- The user's connection point on top of a robot arm: two air couplings, a signal socket and a brake-release button.
- Datum: centre of a flat pad on a plastic cover, 76 × 102 mm with 7 mm corners.
- Pad: M3 inserts at (±31, ±44), standing 1 mm proud to set a foam gasket's squeeze. Window 58 × 72 mm.
- Air couplings and button: M12 thread, 17 mm sealing flange outside, 17 mm nut inside.
- Signal socket: M16 thread, 21 mm flange, 19 mm nut.
- Nuts and lines must pass through the window; the plate is lifted off with everything attached.
- Pushed by hand when plugs go in.
- IP54, white to match the cover. 600 a year.

Plugging in pushes on the middle of a 58 × 72 mm window, and the O-rings need a flat face. 2 mm DC01 steel is stiff enough and needs no folds. It is laser cut, deburred and powder coated white.

The outline repeats the pad, so no edge stands out. Four 3.4 mm holes in the corners sit on the inserts, which stop the plate at the right squeeze.

The fittings stand in two rows, 38 mm apart, each with a 26 mm pitch. The air couplings share one row, the socket and button the other. Over their corners the nuts measure 19.6 and 21.9 mm, so at least 5 mm stays between them, and all four lie inside the window. The plate therefore lifts away with its nuts and lines in place. Each hole is 0.4 mm over its thread, which the sealing flange covers.

The part in CadQuery (millimetres):

```python
"""Outlet plate. Its underside is z = 0, which lies 1 mm above the pad, on the inserts; +z points out of the cover."""

import cadquery as cq

CLEARANCE = {3: 3.4, 4: 4.5, 5: 5.5, 6: 6.6}  # ISO 273 medium
SHEET = 2
OUTLET_HALF = (38, 51)
OUTLET_SCREWS = [(31, 44), (31, -44), (-31, 44), (-31, -44)]
OUTLET_AIR, OUTLET_USER, OUTLET_BUTTON = [(-12, 20), (14, 20)], (-12, -18), (14, -18)
USER_SOCKET_THREAD = 16
AIR_UNION_THREAD = 12
BUTTON_THREAD = 12

result = (
    cq.Workplane("XY")
    .box(2 * OUTLET_HALF[0], 2 * OUTLET_HALF[1], SHEET, centered=(True, True, False))
    .edges("|Z")
    .fillet(7)
    .faces(">Z")
    .workplane(origin=(0, 0, 0))
    .pushPoints(OUTLET_SCREWS)
    .hole(CLEARANCE[3])
    .pushPoints(OUTLET_AIR)
    .hole(AIR_UNION_THREAD + 0.4)
    .pushPoints([OUTLET_USER])
    .hole(USER_SOCKET_THREAD + 0.4)
    .pushPoints([OUTLET_BUTTON])
    .hole(BUTTON_THREAD + 0.4)
)
```
